One of two parallel main members of a welded suction frame that lifts 2,440 mm boards.

- Datum: the member's middle.
- It lies on a 15 mm plate of mild steel that reaches 270 mm either way.
- Below it, cross arms 60 mm wide are fixed at ±305 and ±915 mm.
- Against its side, ties 60 mm wide are fixed at ±975 and −590 mm.
- Each cross arm pulls this member down with up to 415 N, when a board sticks to its stack.
- The outermost cross arms may sink by no more than 1 mm under that pull.
- It must end short of the board's edge, 1,220 mm from the middle.
- All its mass counts against the robot's payload. Wet cleaning.
- 600 a year.

Stiffness governs. From the plate's edge to the outer cross arm the member overhangs by 645 mm. A square tube of 60 x 60 x 3 has 351,000 mm⁴, so 415 N bend it by 415 x 645³ / (3 x 210,000 x 351,000) = 0.5 mm. A 40 x 40 x 3 tube would give 1.9 mm and miss the limit. Stress stays under 25 MPa.

The closed section also resists twist when one cup pulls harder than the other, and its flat sides give every neighbour a straight seam. S235 welds without preparation, and a piece weighs 11 kg.

The outer ties end at 1,005 mm. I saw the tube to 2,050 mm, which leaves 20 mm at each end for the weld. There are no holes, so water has no way in once both ends are plugged. Two square saw cuts are all the work before welding.

The model, in CadQuery:

```python
"""Beam."""

import cadquery as cq

FRAME_L = 2050
BEAM = 60
BEAM_WALL = 3


def box_tube(width, height, wall, length):
    """Rolled box section along x, about its middle."""
    outer = cq.Workplane("YZ").rect(width, height).extrude(length / 2, both=True).edges("|X").fillet(2 * wall)
    inner = (
        cq.Workplane("YZ")
        .rect(width - 2 * wall, height - 2 * wall)
        .extrude(length / 2, both=True)
        .edges("|X")
        .fillet(wall)
    )
    return outer.cut(inner)


result = box_tube(BEAM, BEAM, BEAM_WALL, FRAME_L)
```
